Please design the outer part of a 10 kV transformer coil. It adds up to 562 turns in series with an inner winding of 2.65 mm enamelled copper wire, which ends at its foot.

Datum is the coil's mid-height and limb axis. The section is oblong, with half-round ends about centres at y = 34 and y = -46. The inner winding's outside has a radius of 125 and is 400 high. Strips on it leave a 4 mm oil duct. Stay within radius 145, because the next coil is close.

The current is 13.3 A, and 25 times that for 2 s in a fault. A turn makes 8.25 V. A tap changer parts the outermost turns at mid-height, with up to 990 V between the halves, or 8 kV at impulse. Its six leads are soldered to these turns: in each half one at the break, one 30 turns from it and one 60. The finish goes down into a crimp of 2.8 bore at x = 0, y = 195.2, between 224.5 and 252.5 below the datum. It works in hot oil. 900 a year.

The simplest joint to the inner winding is none. Its 2.65 mm wire crosses the duct uncut near the foot and is wound on, at 13.3 / 5.5 = 2.4 A/mm².

With enamel a turn takes 2.75 mm, so 142 turns stand 391 mm high, inside the 400. Four layers hold the 562 turns. With 0.5 mm of paper between layers they build up 4 x 2.75 + 3 x 0.5 = 12.5 mm, and the winding is given 13, from radius 129 to 142.

Only the last layer is parted. A gap 12 mm high and one turn deep runs round it at mid-height, to be filled with insulation that also carries the clamping force across. The last layer has 562 - 3 x 142 = 136 turns, 68 in each half, so all six taps lie on it, where they can be reached. They are not drawn.

The finish is the wire's own end. It leaves the last layer at the back, turns outward 212.5 below the middle and then down into the crimp, with bends of 6 mm radius on its centre line.

The part in build123d (millimetres):

```python
"""HV winding. The same wire crosses the duct uncut, and finishes at the bottom of the last layer, which is broken in the middle and tapped on both sides of the break."""

from build123d import *

COIL_STRAIGHT = 68
LV_BULGE = 12  # the two risers thicken the foil winding in front, and all that is wound over it is so much longer
COIL_H = 450
LV_R = (79, 99)
HV_R = (129, 142)
HV_H = 400
HV_WIRE = 2.65
HV_TURN_PITCH = 2.75  # over the enamel
BREAK_H = 12  # between the last layer's halves, which are up to 990 V apart, and 8 kV at the impulse test
BREAK_R = (HV_R[1] - HV_TURN_PITCH, HV_R[1])
STRIP_T = 4
COIL_BACK = COIL_STRAIGHT / 2 + HV_R[1]
FINISH_Y = COIL_BACK - HV_TURN_PITCH
LEAD_OUT_Z = (COIL_H + HV_H) / 4
DELTA_R = 6  # the bends of leads and rods
TERMINAL_L = 28
TERMINAL_OUT = 24  # its delta rod, behind the coil
TERMINAL_RISE = 12  # its near end, from where the lead leaves the collar
ROD_BARREL = (4.2, 2)  # bore, y
WIRE_BARREL = (2.8, -2.8)
HV_CLEAT_Y = COIL_BACK + TERMINAL_OUT  # the line leads rise straight from the terminals into the cleat
TERMINAL_Y = HV_CLEAT_Y - ROD_BARREL[1]
DELTA_D = 4


def bulge(radius):
    return LV_BULGE if radius > LV_R[0] else 0


def oblong_band(radii):
    with BuildSketch() as band:
        for radius, mode in ((radii[1], Mode.ADD), (radii[0], Mode.SUBTRACT)):
            with Locations((0, -bulge(radius) / 2)):
                SlotCenterToCenter(COIL_STRAIGHT + bulge(radius), 2 * radius, rotation=90, mode=mode)
    return band.sketch


def oblong_ring(radii, height, gap=0):
    """A shell round a limb, centred in height; a gap in front lets the risers pass."""
    with BuildPart() as piece:
        with BuildSketch():
            add(oblong_band(radii))
            if gap:
                Rectangle(gap, COIL_STRAIGHT + radii[1], align=(Align.CENTER, Align.MAX), mode=Mode.SUBTRACT)
        extrude(amount=height / 2, both=True)
    return piece.part


def bent_rod(corners, d=DELTA_D, bore=0):
    with BuildPart() as piece:
        with BuildLine():
            FilletPolyline(*corners, radius=DELTA_R)
        with BuildSketch(Plane(corners[0], z_dir=Vector(corners[1]) - Vector(corners[0]))):
            Circle(d / 2)
            if bore:
                Circle(bore / 2, mode=Mode.SUBTRACT)
        sweep()
    return piece.part


def lead_out_line(y, end=1):
    """Out of the turns, back through the collar, and on through a terminal; end is 1 at the top and -1 at the bottom."""
    barrel_y = TERMINAL_Y + WIRE_BARREL[1]
    return [(0, u, end * z) for u, z in ((y, HV_H / 2), (y, LEAD_OUT_Z), (barrel_y, LEAD_OUT_Z), (barrel_y, LEAD_OUT_Z + TERMINAL_RISE + TERMINAL_L))]


def make_break_spacer():
    """Keeps the halves of the last layer apart, and passes the clamping force from one to the other."""
    return oblong_ring(BREAK_R, BREAK_H)


with BuildPart() as piece:
    add(oblong_ring(HV_R, HV_H))
    add(make_break_spacer(), mode=Mode.SUBTRACT)
    with BuildSketch(Plane.YZ.offset(HV_R[0])):
        with Locations((COIL_STRAIGHT / 4, HV_TURN_PITCH - HV_H / 2)):
            Circle(HV_WIRE / 2)
    extrude(amount=-STRIP_T)
    add(bent_rod(lead_out_line(FINISH_Y, -1), HV_WIRE))

result = piece.part
```
